When a servo's gearbox is closed, the cover comes down over a gear pin that already stands in the floor. This piece sits in the cover and steadies the pin's free end. Heights are from the face of the cover's boss, upward into the cover.
- Pin: hardened steel, 2.00 mm across, fixed, with its tip at 1.7 mm. It may stand slightly off centre as the cover goes on, and nobody can see it then.
- Seat in the cover: glass-filled nylon, 3.97 mm across and 1.5 mm deep, with a lead-in 0.3 mm deep at its mouth and a smaller pocket beyond for the pin's tip.
- Side load at stall: about 170 N.
- A steel gear on the pin ends 0.25 mm below the boss. It needs a face to run against, with 0.05 mm of play.
- 50,000 are used each year.

The pin has to slip in by hand and then be held closely, so the bore is reamed to 2.01 mm, 0.01 mm over the pin. A lead-in 0.3 mm deep at the mouth catches a pin that stands off centre.

Below the tip, 1.4 mm of straight bore carries the 170 N, about 61 MPa on the brass. The pin doesn't turn in it, so it won't wear as a running bearing would. In the nylon, the seat's lead-in and the bush's 0.15 mm end chamfer leave 1.05 mm of length to bear, and the 4 mm outside brings the pressure down to about 40 MPa.

Brass bar turns quickly and runs well against a steel gear. The outside is knurled to grip in the seat, with a small chamfer on the end that goes in first. The bush is 1.7 mm long in a 1.5 mm seat. It stands 0.2 mm proud, so the gear runs on brass and keeps 0.05 mm of play.

The model, in CadQuery:

```python
"""Centre bush. z = 0 is the mouth, 0.2 mm below the face of the cover's boss; z runs up into the cover."""

import cadquery as cq

BLEND = 0.15
LEAD_IN = 0.3
SLIP = 0.01
CENTRE_PIN = (2, 13.8)
BUSH_D = 4
BUSH_L = 1.7
bore = CENTRE_PIN[0] + SLIP
length = BUSH_L

# Its outside is knurled to grip in the plastic, and drawn plain
piece = (
    cq.Workplane("XY")
    .circle(BUSH_D / 2)
    .extrude(length)
    .faces(">Z")
    .edges()
    .chamfer(BLEND)
    .faces(">Z")
    .workplane()
    .hole(bore)
    .faces("<Z")
    .edges(cq.selectors.RadiusNthSelector(0))
    .chamfer(LEAD_IN)
)

result = piece
```
